- Double-acting piston that drives the locking cam of a robot tool coupling.
- Datum: the cam's mounting face in the locked position, z = 0, z away from the cam.
- Travel: 6 mm up to unlock; 1 mm down as a reserve for wear.
- Cylinder: 36 mm bore. Below it the rod runs in a hardened sleeve, 19 mm bore, whose top is at z = 12.
- Cap: flat face at z = 28, with an 18 mm spring pocket up to z = 35.
- Air at 6 bar enters through 2 mm holes in the cylinder wall at z = 13.5 (unlock) and z = 26 (lock).
- Return spring: 17 mm outside, 20 mm long when locked, 31 to 49 N.
- Cam: 7.88 mm pilot, 3 mm high, held by an M4 screw that reaches 9.5 mm past the datum.
- Seals: O-rings, 16.5 x 1.5 mm on the rod and 32.5 x 2 mm on the head.
- Yearly quantity 300; 500,000 strokes each.

Air must reach the piston at both ends of its travel, and that sets its shape. The head is 35.9 mm across, from z = 14 to 20. A 22 mm shoulder below it meets the sleeve first and keeps 1 mm open for the unlocking air. A 2 mm boss above meets the cap and does the same for the locking air. The head's seal groove is centred at z = 17, so the ring never crosses either air hole.

It is turned from 6061 and hard anodised against wear. The rod is 18.92 mm, 0.08 mm under the sleeve's bore, with its own seal groove at z = 4. The spring stands in an 18 mm pocket with its floor at z = 15, which gives the 20 mm length. From below, an 8 mm recess centres the cam and an M4 thread runs 10.7 mm deep. About 2.4 mm of metal remains between the drill's point and the pocket, so the locking air can't escape past the cam's screw.

CAD program (CadQuery, mm):

```python
"""Lock piston."""

from math import radians, tan
import cadquery as cq

PITCH = {2: 0.4, 2.5: 0.45, 3: 0.5, 4: 0.7, 5: 0.8, 6: 1}
POINT = tan(radians(20))  # height of a 140 degree drill point for each mm of radius
EDGE = 0.5  # edge break and lead-in
CLAMP_H = 30
TOOL_PLATE_T = 7
TOOL_HALF_T = 15
Z_TOOL_HALF = CLAMP_H + TOOL_PLATE_T
Z_COUPLING = Z_TOOL_HALF + TOOL_HALF_T
CYLINDER_D = 36
ROD_BORE = 19
LOCK_SPARE = 1
SLEEVE_TOP = 8
LOCK_BALL_Z = -7.5
CAM_BALL_Z = 6.5
CAM_H = 10
CAM_PILOT_D = 8
CAM_PILOT_H = 3
Z_CAM = Z_COUPLING + LOCK_BALL_Z - CAM_BALL_Z
Z_PISTON = Z_CAM + CAM_H
ROD_R, ROD_L, HEAD_R, HEAD_FROM, HEAD_TO, PISTON_L, PISTON_BOSS_R = ROD_BORE / 2 - 0.04, Z_COUPLING + SLEEVE_TOP + LOCK_SPARE - Z_PISTON, CYLINDER_D / 2 - 0.05, 14, 20, 22, 11  # z = 0 at the rod's end
ROD_GROOVE, HEAD_GROOVE = (4, 2, 8.3), (17, 2.65, 16.35)  # middle, width, root radius
SPRING_POCKET_D = 18
SPRING_SEAT = 15
PISTON_THREAD = (4, 10.7, 12)
PISTON_PROFILE = [(0, CAM_PILOT_H + 0.2), (CAM_PILOT_D / 2, CAM_PILOT_H + 0.2), (CAM_PILOT_D / 2, 0), (ROD_R - EDGE, 0), (ROD_R, EDGE), (ROD_R, ROD_L),
                  (PISTON_BOSS_R, ROD_L), (PISTON_BOSS_R, HEAD_FROM), (HEAD_R - 0.3, HEAD_FROM), (HEAD_R, HEAD_FROM + 0.3), (HEAD_R, HEAD_TO - 0.3), (HEAD_R - 0.3, HEAD_TO),
                  (PISTON_BOSS_R, HEAD_TO), (PISTON_BOSS_R, PISTON_L), (SPRING_POCKET_D / 2, PISTON_L), (SPRING_POCKET_D / 2, SPRING_SEAT), (0, SPRING_SEAT)]


def turned(profile):
    """A turned piece, from the (radius, z) corners of half its axial section."""
    return cq.Workplane("XZ").polyline(profile).close().revolve(360, (0, 0), (0, 1))


def groove(middle, width, root, out):
    return cq.Workplane("XY", origin=(0, 0, middle - width / 2)).circle(out).circle(root).extrude(width)


def core(size):
    return round((size - PITCH[size]) * 20) / 20


def tapped(size, thread, depth):
    """A blind tapped hole, up from z = 0, that ends in the drill's point."""
    r = core(size) / 2
    return turned([(0, 0), (size / 2, 0), (size / 2, thread), (r, thread), (r, depth), (0, depth + r * POINT)])


part = turned(PISTON_PROFILE)
for seal in (ROD_GROOVE, HEAD_GROOVE):
    part = part.cut(groove(*seal, HEAD_R))
result = part.cut(tapped(*PISTON_THREAD))
```
